The forks of a pallet stacker are welded to a 25 mm upright carriage plate. Each fork is 170 wide and 60 high, and the plate is notched under it for a support leg, so the joint is weak at its lower edge. One piece is wanted on each side of each fork, 1,200 a year, with two jobs: to lead the fork's moment up into the plate, and to stop the pallet.

From the plate's face and the fork's underside:

- The payload on one fork is 700 kg, centred 600 mm beyond the pallet's near end.
- A sprung sensor flap in front of the plate still stands 28 mm off it when pressed right back, and the pallet must not crush it.
- The plate reaches 50 mm past the fork's outer wall and at least 290 mm up beside it.
- The pallet's deck ends 119 mm above the fork's underside while it stands on the floor.

Pallets hit these pieces at every pick-up.

A plain bar does both jobs: 40 x 30 mm flat, sawn 275 long and welded to the fork's side wall and up the plate. Nothing is drilled or milled, which suits 1,200 pieces.

The 30 mm depth comes from the flap. The pallet stops 30 mm off the plate, so it never presses the flap right back.

The same depth stiffens the joint. The load's centre is 630 mm from the plate, so a fork brings 6.87 kN × 0.63 = 4.3 kN m. Two bars, with the 25 mm plate welded behind them, make two sections of 40 x 55, each of 20,200 mm³. If they took everything, they would see 107 MPa. S355 leaves a good margin for welds and knocks.

The width of 40 keeps 10 mm of plate beside the outer bar for the weld. The length passes the pallet's deck, so goods that overhang a little also meet the bar, and it spreads the moment well above the notch.

CAD program (CadQuery, mm):

```python
"""Pallet rest. Welded to a fork's wall and up the carriage plate: it carries the heel's moment past the leg's notch, and stops the pallet before it can crush a flap.
Its origin is the middle of its foot, level with the fork's underside and 15 mm off the plate's face. FORK_TOP and REST_TOP are heights above the floor, with the forks down."""

import cadquery as cq

FORK_H = 60
FORK_TOP = 85
REST_W, REST_OUT, REST_TOP = 40, 30, 300

FORK_LOW = FORK_TOP - FORK_H

result = cq.Workplane("XY").rect(REST_W, REST_OUT).extrude(REST_TOP - FORK_LOW)
```
